- Insulates one end of a servo motor's stator. Twelve tooth coils, fed from 400 V three-phase, are needle-wound over it and then varnished.
- Datum: the stator's axis and the steel stack's end face.
- Stack: 46 mm bore and twelve teeth 6.5 mm wide, whose shoes end at radius 24.8 mm. The slot mouths between them are 2.4 mm wide; the slots' outer corners reach radius 37.6 mm.
- Paper slot liners stand 3 mm out of the stack, along the teeth's sides.
- Each coil end lies beyond the liners, 5.5 mm high, between radii 26 and 35.6 mm.
- The rotor, 44.8 mm in diameter, must pass through the bore.
- Earthed casing begins at radius 39.3 mm, and 12 mm from the stack.
- Two per motor, one at each end: 8,000 a year.

The coil ends must stay off the steel and out of the rotor's way, yet the needle needs open slots. I mould the cap in PBT-GF30 V0, a flame-retardant insulator. Everything stands up from one flat face, so the mould needs no slides.

Twelve bridges, 6.5 mm wide and 3 mm high, cover the teeth and end level with the liners. Their upper edges have 1 mm radii, because the wire bends over them.

Each bridge ends inward in a flange 8.4 mm wide, starting at radius 23.1 mm, just behind the bore. Neighbouring flanges are at least 3.8 mm apart, so the needle can reach the 2.4 mm slot mouths.

A ring joins the bridges outside the coils. Its inner radius of 37.75 mm clears the slots' corners, and its outer radius of 39 mm clears the casing. Ring and flanges are 8.5 mm high: 3 mm of bridge plus 5.5 mm of coil. The coils and their varnish hold the cap on.

The part in CadQuery (millimetres):

```python
"""End cap. It carries the coils over the stack's end, between a flange on each shoe and a wall round them."""

from math import degrees, pi
import cadquery as cq

STATOR_BORE = 46
SLOTS = 12
TOOTH = 6.5
SLOT_FLOOR = 37.2
OVERHANG = 3
END_TURN = 5.5
END_CAP_D = 78


def turned(profile):
    """A round body about Z from its (radius, z) outline."""
    return cq.Workplane("XZ").polyline(profile).close().revolve(360, (0, 0, 0), (0, 1, 0))


def both_sides(half):
    """Corners on one side of X, and their mirror image."""
    return [*half, *[(x, -y) for x, y in reversed(half)]]


HALF_PITCH = pi / SLOTS
TIP_R = STATOR_BORE / 2 + 1.8

high, r = OVERHANG + END_TURN, END_CAP_D / 2
cap = turned([(SLOT_FLOOR + 0.55, 0), (r, 0), (r - 0.1, high), (SLOT_FLOOR + 0.65, high)])

arm = (
    cq.Workplane("YZ", origin=(TIP_R - 0.5, 0, 0))
    .center(0, OVERHANG / 2)
    .rect(TOOTH, OVERHANG)
    .extrude(r - TIP_R - 0.2)
    .edges("|X and >Z")
    .fillet(1)
)
flange = (
    cq.Workplane("XY")
    .polyline(both_sides([(STATOR_BORE / 2 + 0.1, 4.2), (TIP_R - 0.8, 4.2), (TIP_R - 0.1, TOOTH / 2 + 0.1)]))
    .close()
    .extrude(high, taper=0.6)
)
tooth = arm.union(flange)

for i in range(SLOTS):
    cap = cap.union(tooth.rotate((0, 0, 0), (0, 0, 1), degrees(HALF_PITCH) * (2 * i + 1)))

result = cap
```
